This nut drives the leg of a trailer jack up and down. It sits on the leg's top end, a steel tube of 50.8 mm outside and 2 mm wall, with a lengthwise groove 3.6 mm deep in which a key of the housing runs. The nut must let that key pass and must not turn in the leg. The leg's thin wall can be pressed inward after fitting.

The screw is 5/8-8 Acme, left hand, single start. Measured down from the face of its 22 mm collar, a 6 mm cross pin, 30 mm long, has its upper side at 292 mm. The nut travels between the two and must have 254 mm of stroke. Just under the collar, 5 mm of the screw is plain.

It pushes on the leg with up to 8.9 kN, and pulls it up when the jack is wound in. It should carry its own grease. Yearly need: 50,000.

The two stops and the stroke set the height: 292 - 254 = 38 mm. The outline has to follow the grooved leg, and pressed and sintered steel gives that shape directly.

A 4 mm flange with the leg's own outline rests on the tube's end and takes the lift. Below it a 14 mm spigot, also grooved, fits inside with 0.2 mm of play per side, so the nut can't turn. A ring groove is turned into the spigot, 7 mm wide and 42.6 mm in diameter. The leg's wall is dimpled into it and hangs there.

The hub below is 26 mm across, about 5 mm of wall round the thread. The thread is cut after sintering. Its 31 mm give nearly ten turns, which bear about 13 MPa at 8.9 kN. On top, a well 18 mm across and 7 mm deep holds grease and clears the screw's plain length; the 22 mm collar still lands on its edge.

The model, in OpenSCAD:

```openscad
// Lead nut.

$fn = 192;

INCH = 25.4;
LEG_D = 2 * INCH;
LEG_WALL = 2;
LEG_R = LEG_D / 2;
GROOVE_DEPTH = 3.6;
GROOVE_FLOOR = 2;
GROOVE_SLOPE = 36;
GROOVE_R = 2.5;
GROOVE_EDGE = 4;
GROOVE_CENTRE = [GROOVE_FLOOR / 2, LEG_R - GROOVE_DEPTH + GROOVE_R];
FLANK_NORMAL = [-sin(GROOVE_SLOPE), cos(GROOVE_SLOPE)];
EDGE_TURN = acos((GROOVE_CENTRE * FLANK_NORMAL - GROOVE_R - GROOVE_EDGE) / (LEG_R - GROOVE_EDGE));
SCREW_D = 5 / 8 * INCH;
NUT_H = 38;
NUT_FLANGE = 4;
NUT_SPIGOT = 14;
NUT_HUB_D = 26;
NUT_PLAY = 0.2;
WELL_D = 18;  // holds grease, and clears the thread's run-out
WELL_H = 7;
NECK_D = 42.6;  // ring groove in the spigot, which the leg is staked into
NECK_AT = 3;
NECK_L = 7;
eps = 0.01;

// Points of an arc; angles run from +y towards +x.
function arc(centre, r, start, end) =
    let (n = ceil(abs(end - start) / 360 * $fn))
    [for (i = [0:n])
        let (a = start + (end - start) * i / n)
        centre + r * [sin(a), cos(a)]];

// The grooved outline of the inner tube, moved in by inset.
module leg_outline(inset = 0) {
    edge_angle = EDGE_TURN - GROOVE_SLOPE;  // from +y towards +x
    outward = [sin(edge_angle), cos(edge_angle)];
    step = 360 / $fn;
    side = concat(
        arc(GROOVE_CENTRE, GROOVE_R + inset, 180, 180 - GROOVE_SLOPE),
        arc(outward * (LEG_R - GROOVE_EDGE), GROOVE_EDGE - inset, -GROOVE_SLOPE, edge_angle)
    );
    polygon(concat(
        side,
        arc([0, 0], LEG_R - inset, edge_angle + step, 360 - edge_angle - step),
        [for (i = [len(side) - 1:-1:0]) [-side[i].x, side[i].y]]
    ));
}

// The nut as sintered; its top lies on z = 0.
module nut_blank(bore) {
    difference() {
        union() {
            translate([0, 0, -NUT_FLANGE])
                linear_extrude(NUT_FLANGE)
                    leg_outline();
            translate([0, 0, -NUT_FLANGE - NUT_SPIGOT])
                linear_extrude(NUT_FLANGE + NUT_SPIGOT)
                    leg_outline(LEG_WALL + NUT_PLAY);
            translate([0, 0, -NUT_H])
                cylinder(h = NUT_H, d = NUT_HUB_D);
        }
        translate([0, 0, -NUT_H - eps])
            cylinder(h = NUT_H + 2 * eps, d = bore);
        translate([0, 0, -WELL_H])
            cylinder(h = WELL_H + eps, d = WELL_D);
    }
}

module neck() {
    translate([0, 0, -NUT_FLANGE - NECK_AT - NECK_L])
        linear_extrude(NECK_L)
            difference() {
                circle(r = LEG_R);
                circle(d = NECK_D);
            }
}

difference() {
    nut_blank(SCREW_D);
    neck();
}
```
